Eighteen radial ribs stiffen the middle of a turntable's welded frame, which makes 360 a year. Radii are from the table's axis and heights from the top of the inner floor ring, in mm.

Each rib fills the space between these neighbours and is welded to them:
- a sleeve, outside radius 403
- a support ring, inside radius 653.9, its foot at 36.75
- a mounting ring, bore radius 610, top at 36.75, which is the firm support
- the slot plate, underside at 220
- the floor ring, out to radius 440, at 0.

The sleeve and the floor ring hang from the ribs and give no support from below. A foot may press with 635 kN at radius 550, or with 718 kN at radius 420, shared by two ribs. Some neighbours are welded to each other along the rib's corners.

Since nothing holds the sleeve up, the rib is a short cantilever from the mounting ring. With 359 kN at radius 420, the critical section is at the ring's edge, 188.5 further out. There the rib is 168 deep above its relief, and at 31.75 thick the stress is 359,000 × 188.5/149,400 = 453 MPa; 318 kN at radius 550 gives 125. At this thickness S355 yields at 345, which the stress exceeds by 31%. So the rib is made of S690QL, at the same 31.75: a yield of 690 is 1.5 times the stress and leaves something for uneven sharing. This steel is preheated to 150 °C and welded with low-hydrogen wire. The frame's designer is asked to have the frame stress relieved at no more than 550 °C, since more heat would soften the ribs.

The rib is a flat plate cut by plasma, with no machining. It is 220 high from the sleeve to radius 608.5, then steps up 36.75 to stand on the mounting ring. The frame is built upside down: the support ring's two halves are drawn up to the rib's end, where 0.1 to 0.3 is left, then the mounting ring drops in with a gap of 1.5 at its bore. The weld fills both gaps.

Both top corners are cut back by 15, to clear the welds that run past them. A round relief of radius 15 in the step's corner clears the mounting ring's edge.

CAD program (OpenSCAD, mm):

```openscad
// Inner rib, lying flat: x is the radius, y the height above the floor ring.

$fn = 96;

FIT_UP = 0.1;  // where a plate is pushed up to a round wall and welded
DROP_IN = 1.5;  // gap, filled by the weld, where one cut piece drops into another
BED_T = 5;  // face, bearing rings and drive shelf stand on steel stops, 2 to 8 high, which take up 3 of warp each way in place of turned seats
FOOT_T = 31.75;
SHELL_H = 551;
FLANGE_T = 31.75;
FLANGE_Z = FOOT_T + SHELL_H;
SEAT_Z = FLANGE_Z + FLANGE_T + BED_T;
BEARING_H = 94;
TABLE_Z = SEAT_Z + BEARING_H + BED_T;
MOUNT_BORE_R = 610;
MOUNT_T = 50.8;
FLOOR_T = 19.05;
FLOOR_Z = TABLE_Z - BED_T;
RIB_H = 220;
RIB_Z = FLOOR_Z + FLOOR_T;
SLOT_PLATE_Z = RIB_Z + RIB_H;
SUPPORT_R = 692;
SUPPORT_T = 38.1;
SUPPORT_H = SLOT_PLATE_Z - TABLE_Z - MOUNT_T;
SLEEVE_R = 403;
INNER_RIB_T = 31.75;  // S690QL, stress relieved at no more than 550 C; S355 would yield under a foot near the sleeve
SNIPE = 15;  // clears the weld that a rib crosses

// How far a plate runs out inside a round wall, until the corner that stands aside meets it.
function reach(r, aside) = round((sqrt(r^2 - aside^2) - FIT_UP) * 10) / 10;

step = RIB_H - SUPPORT_H;
heel = MOUNT_BORE_R - DROP_IN;
end = reach(SUPPORT_R - SUPPORT_T, INNER_RIB_T / 2);

module outline() {
    difference() {
        polygon([
            [SLEEVE_R, 0],
            [heel, 0],
            [heel, step],
            [end, step],
            [end, RIB_H - SNIPE],
            [end - SNIPE, RIB_H],
            [SLEEVE_R + SNIPE, RIB_H],
            [SLEEVE_R, RIB_H - SNIPE]
        ]);
        translate([heel, step])
            circle(SNIPE);  // clears the mounting ring's edge
    }
}

linear_extrude(INNER_RIB_T)
    outline();
```
